Between the servo motor and the eccentric shaft of our punch press there is a 3:1 gear stage, and this is its small wheel. The large one has 63 teeth of module 5, 20° and straight, is 95 mm wide, and turns 210 away.

Along the axis, count from the large wheel's inner face. Two roller bearings, 75 × 115 × 20, carry the pinion at -82 to -62 and at 120 to 140. There is room from -84 to 143.

The motor has bearings of its own and must give torque only. Its splined shaft, 8 × 52 × 60 with 0.1 of play, reaches in from the 140 end as far as 35. Peak torque is 2100 Nm; the top speed, at less torque, is 1200 rpm. It all runs in grease.

We can't grind gear teeth, so the pair has 0.3 of backlash. We build 120 machines a year, with one pinion each.

A ratio of 3 gives 21 teeth of module 5, and (21 + 63) × 5/2 = 210 matches the centres. At 2100 Nm the teeth carry 2100/0.0525 = 40 kN. By Lewis that is 40 000/(95 × 5 × 0.328) = 257 N/mm² at the root, repeated at every heavy hit, so the pinion is case-hardened 20MnCr5. The teeth are 100 wide and overlap the wheel by 2 and 3.

It is a hollow shaft, 222 long, in its own two bearings, and the motor's shaft slides into it. That keeps the tooth force off the motor. The splines are broached right through; under the bearing seats 7.1 of wall remains outside their corners.

The seats are 75.02, with shoulders of 84 for the bearings. That is less than the 92.5 at the tooth roots, so the hob runs out freely. The teeth stay as hobbed and hardened. The bore is ground first, with the pinion held by its teeth. Both seats are then ground in one holding, on a mandrel in the bore, so that they run true to each other and to the bore.

The model, in FreeCAD:

```python
"""Ram pinion. A quill in two bearings of its own; the motor's splined shaft slides into it, in the case's grease, and gives only torque."""

import FreeCAD as App
import Part
from FreeCAD import Vector
from math import acos, atan2, cos, degrees, hypot, pi, radians, sin, tan

TIGHT = 0.02
ROOT_R = 0.6  # shoulders of hardened pieces
FRAME_HALF = 260
SEAT_X = FRAME_HALF - 2  # seats milled into the side plates
GEAR_MODULE = 5
PINION_TEETH = 21
GEAR_X = 320
GEAR_FACE = 95
MOTOR_X = 465
CASE_BEARING = (75, 115, 20)
SPLINES = 8
SPLINE_DS = (52, 60)
SPLINE_W = 10
RAM_BACKLASH = 0.3


def polar(r, angle):
    return Vector(r * cos(radians(angle)), r * sin(radians(angle)), 0)


def arc(start, middle, end):
    return Part.Arc(start, middle, end).toShape()


def spline(points):
    curve = Part.BSplineCurve()
    curve.interpolate(points)
    return curve.toShape()


def prism(face, span):
    """Extrudes a face in XY from the low to the high z of the span."""
    low, high = span
    return face.translated(Vector(0, 0, low)).extrude(Vector(0, 0, high - low))


def circles(shape, d, heights):
    """The circular edges about z of this diameter, at these heights."""
    return [e for e in shape.Edges
            if type(e.Curve) is Part.Circle
            and abs(e.Curve.Radius - d / 2) < 1e-6
            and any(abs(e.CenterOfMass.z - z) < 1e-6 for z in heights)]


def spur_teeth(module, teeth, backlash):
    """The section of a 20 degree involute gear, with a tooth on +x."""
    pitch_r, pressure = module * teeth / 2, radians(20)
    base_r, tip_r, root_r = pitch_r * cos(pressure), pitch_r + module, pitch_r - 1.25 * module
    nose, deep, fillet_path = 0.2 * module, 1.05 * module, []  # the hob's corner rounds the roots of a pinion
    corner = (pi * module + backlash) / 4 - deep * tan(pressure) - nose / cos(pressure)
    for k in range(6):
        t = deep / tan(pressure) * (k / 5) ** 1.5
        scale = 1 + nose / hypot(t, deep)
        u, v = t * scale, deep * scale
        fillet_path.append((hypot(u, pitch_r - v), 180 / teeth - degrees((corner - t) / pitch_r + atan2(u, pitch_r - v))))
    start = fillet_path[-1][0]
    flank = []
    for k in range(5):
        r = start + (tip_r - start) * (k / 4) ** 1.5
        roll = acos(min(base_r / r, 1))
        flank.append((r, degrees((pi * module - backlash) / (4 * pitch_r) + tan(pressure) - pressure - tan(roll) + roll)))
    fillet_path[-1] = flank[0]
    foot, edges = fillet_path[0][1], []
    for k in range(teeth):
        at = 360 * k / teeth
        rising = [polar(r, at - a) for r, a in flank]
        falling = [polar(r, at + a) for r, a in flank[::-1]]
        edges += [
            spline([polar(r, at - a) for r, a in fillet_path]),
            spline(rising),
            arc(rising[-1], polar(tip_r, at), falling[0]),
            spline(falling),
            spline([polar(r, at + a) for r, a in fillet_path[::-1]]),
            arc(polar(root_r, at + foot), polar(root_r, at + 180 / teeth), polar(root_r, at + 360 / teeth - foot)),
        ]
    return Part.Face(Part.Wire(edges))


CASE_WALL = 25
CASE_BEARING_XS = (SEAT_X - CASE_BEARING[2], MOTOR_X - CASE_WALL)
PINION_HUB = 84


def spline_star():
    """The section of the splines, whose flanks run on inward until they meet."""
    tip, half = SPLINE_DS[1] / 2, SPLINE_W / 2
    tooth = [(tip, -half), (tip, half), (half / tan(pi / SPLINES), half)]
    corners = [polar(hypot(u, v), degrees(atan2(v, u)) + 360 * k / SPLINES) for k in range(SPLINES) for u, v in tooth]
    return Part.Face(Part.makePolygon(corners + corners[:1]))


PINION_FACE = (-2, GEAR_FACE + 3)
PINION_SEATS = [(x - GEAR_X, x - GEAR_X + CASE_BEARING[2]) for x in CASE_BEARING_XS]

(start, inner), (outer, finish) = PINION_SEATS
seat = CASE_BEARING[0] + TIGHT

# The shaft, with a lead-in at each end
pinion = Part.makeCylinder(seat / 2, finish - start, Vector(0, 0, start))
pinion = pinion.fuse(Part.makeCylinder(PINION_HUB / 2, outer - inner, Vector(0, 0, inner))).removeSplitter()
pinion = pinion.makeFillet(ROOT_R, circles(pinion, seat, (inner, outer)))
pinion = pinion.makeChamfer(1, circles(pinion, seat, (start, finish)))

pinion = pinion.fuse(prism(spur_teeth(GEAR_MODULE, PINION_TEETH, RAM_BACKLASH), PINION_FACE)).removeSplitter()

# The bore, with its mouths chamfered, and the splines
hole_r = SPLINE_DS[0] / 2
pinion = pinion.cut(Part.makeCylinder(hole_r, finish - start, Vector(0, 0, start)))
pinion = pinion.cut(Part.makeCone(hole_r + 1, hole_r, 1, Vector(0, 0, start)))
pinion = pinion.cut(Part.makeCone(hole_r, hole_r + 1, 1, Vector(0, 0, finish - 1)))
pinion = pinion.cut(prism(spline_star(), (start, finish)))

result = pinion
Part.show(result)
```
